The front and rear top edges of a cabinet need an edging that also carries the roof sheet. One design serves both edges, 200 pieces a year.

Measure from its outer face and from the top plate that it stands on. The plate has 4.5 mm holes 53 mm in, at 130 and 400 mm on each side of the middle; a driver reaches them from below. At the front edge the plate starts only 42 mm in. Before it the top edge of a hood swings up, on a radius of 21.8 mm about a line 16.7 mm in and 18 mm below the plate's top face. The roof is a 1.5 mm sheet whose edge starts 50.5 mm in, with 4.5 mm holes 57.5 mm in, at the same four stations. Its top must lie flush, 34 mm above the plate.

Corner caps stand at both ends, 994 mm apart. They roll over with a 30 mm radius, and the edging must have the same curve. At the rear it lies flush with the caps; at the front it stands 8 mm proud of them. People will lean on it and wipe it.

The same rounded section runs the whole length, so this is a sawn 6063 profile. It is 993 mm long, which leaves 0.5 mm at each cap. At the front 8 mm of each sawn end shows beside the cap, so the ends are deburred before coating.

The outer wall follows the caps' 30 mm radius at 2.5 mm thickness. Behind it a 3 mm web joins a foot on the plate to a ledge under the roof. Both spaces in the section are open, one downward and one inward, so the die needs no core and stays cheap. At the front the hood's edge swings through the downward one, and clears the outer wall by 1.1 mm.

Foot and ledge are each 4.5 mm thick, which gives an M4 screw about six turns of thread, so no nuts are needed. The ledge lies 1.5 mm below the top face, and the roof sheet comes out flush. Eight holes are drilled and tapped in a jig, four from below and four from above. Powder coating gives a surface that wipes clean.

The part in build123d (millimetres):

```python
"""Long trim."""

from functools import cache
from build123d import *

UP = (0, 0, 1)
DOWN = (0, 0, -1)
RIGHT = (1, 0, 0)
REAR = (0, 1, 0)
PANEL_T = 1.5
HALF_W = 562
POST_W = 65
POST_X = HALF_W - POST_W
TRIM_H = 34
TRIM_R = 30
TRIM_FOOT = 53
TRIM_LEDGE = 57.5
LONG_TRIM_SCREWS = (-400, -130, 130, 400)


def facing(point, way):
    """The place at point whose z axis points the given way."""
    z, x = Vector(way).normalized(), Vector(REAR if abs(way[0]) > 0.9 else RIGHT)
    return Location(Plane(point, x_dir=x - z * x.dot(z), z_dir=z))


def drill(d, depth, way, *points, sink=0):
    """Holes from the points of a face that looks the given way; sink: countersunk for that size of ISO 10642 screw."""
    with Locations(*[facing(p, way) for p in points]):
        Cylinder(d / 2, depth, align=(Align.CENTER, Align.CENTER, Align.MAX), mode=Mode.SUBTRACT)
        if sink:
            Cone(d / 2, 1.12 * sink, 1.12 * sink - d / 2, align=(Align.CENTER, Align.CENTER, Align.MAX), mode=Mode.SUBTRACT)


def outline(*corners):
    """The face of a polygon; a third number rounds that corner."""
    with BuildSketch() as sketch:
        with BuildLine():
            Polyline(*[c[:2] for c in corners], close=True)
        make_face()
        for x, y, r in (c for c in corners if len(c) == 3):
            fillet(sketch.vertices().sort_by_distance((x, y, 0))[0], r)
    face = sketch.sketch.face()
    return face if face.normal_at().Z > 0 else -face


def across(face, x0, x1, mode=Mode.ADD):
    """Extrudes a face drawn in y and z from x0 to x1."""
    extrude(Plane.YZ.offset(x0) * face, x1 - x0, dir=RIGHT, mode=mode)


def trim(length, foot_screws, roof_screws):
    """Quarter-round trim along x; y = 0 is its outer face."""
    top, wall = TRIM_H, 2.5
    with BuildPart() as part:
        across(outline((0, 0), (0, top, TRIM_R), (50, top), (50, top - PANEL_T), (POST_W, top - PANEL_T), (POST_W, top - 6), (45, top - 6, 2), (45, 4.5, 2), (POST_W, 4.5), (POST_W, 0),
                       (42, 0), (42, top - wall, 2), (wall, top - wall, TRIM_R - wall), (wall, 0)), -length / 2, length / 2)
        drill(4, 4.5, DOWN, *[(x, TRIM_FOOT, 0) for x in foot_screws])
        drill(4, 4.5, UP, *[(x, TRIM_LEDGE, top - PANEL_T) for x in roof_screws])
    return part.part


@cache
def make_long_trim():
    return trim(2 * POST_X - 1, LONG_TRIM_SCREWS, LONG_TRIM_SCREWS)


result = make_long_trim()
```
